The engine bay breathes through a window in each hood side. Each window needs a guard that keeps hands, leaves and stones out and leaves at least 0.06 m² open.

Looking at the side, with the left-hand post as 0, 0 (mm):

- Posts with M6 threads stand at (0, 0), (37, 303), (385, 303) and (413, −173). The plastic hood side is screwed to them, and the guard goes between.
- The window's corners are (157, −92), (323, −92), (319, 244), (25, 238) and (27, 95).
- The hood side is flat inside from −215 to 370 in height and out to 445 on the right. At the lower left the flat ends on a line from (−30, 0) to (130, −215).

Both sides take the same part: 40 a year, out in rain and dust.

I cut the guard from 1.9 mm S235 sheet and powder coat it. It is flat, so one part serves both sides when turned over. Four 6.6 mm holes let the hood's own screws clamp it to the posts, and it needs no fixings of its own.

The air passes 25 rows of slots, 11 mm high at 13.5 mm pitch. Bars of 2.5 mm between the rows would be long and limp across the whole window, so 4 mm webs divide each row into three. The rows shorten towards the bottom, where the window narrows. About 0.066 m² stays open.

The outline runs past the window to all four posts and stays on the hood's flat, so the sheet also backs the thin plastic round its screws.

CAD program (CadQuery, mm):

```python
"""Grille, upright in the XZ plane; the left-hand post, 0, 0 in the brief, is at x 775, z 545 here."""

import cadquery as cq

T2 = 1.9
CLEAR = {3: 3.2, 4: 4.5, 5: 5.5, 6: 6.6, 8: 9, 10: 11, 12: 13, 14: 15, 16: 17.5}
HOOD_WINDOW = [(932, 453, 25), (1098, 453, 40), (1094, 789, 40), (800, 783, 45), (802, 640, 50)]
HOOD_POSTS = [(812, 848), (1160, 848), (1188, 372), (775, 545)]
GRILLE = [(752, 545, 15), (900, 355, 15), (1205, 355, 15), (1205, 800, 15), (1172, 865, 15), (795, 865, 15)]
GRILLE_SLOT, GRILLE_PITCH, GRILLE_WEB = 11, 13.5, 4  # 0.066 m2 open a side

(x0, z0, _), (x1, _, _), (_, top, _), _, (x2, z2, _) = HOOD_WINDOW

grille = (
    cq.Workplane("XZ", origin=(0, T2 / 2, 0))
    .polyline([c[:2] for c in GRILLE])
    .close()
    .extrude(T2)
    .edges("|Y")
    .fillet(GRILLE[0][2])
)

for row in range(round((top - z0) / GRILLE_PITCH)):
    z = z0 + GRILLE_SLOT / 2 + row * GRILLE_PITCH
    left = max(x2, x0 + (x2 - x0) * (z - z0) / (z2 - z0))
    pitch = (x1 - left) / 3
    slots = (
        cq.Workplane("XZ", origin=((left + x1) / 2, 0, z))
        .rarray(pitch, 1, 3, 1)
        .box(pitch - GRILLE_WEB, GRILLE_SLOT, 2 * T2)
        .edges("|Y")
        .fillet(2)
    )
    grille = grille.cut(slots)

posts = (
    cq.Workplane("XZ", origin=(0, T2, 0))
    .pushPoints(HOOD_POSTS)
    .circle(CLEAR[6] / 2)
    .extrude(2 * T2)
)
grille = grille.cut(posts)

result = grille
```
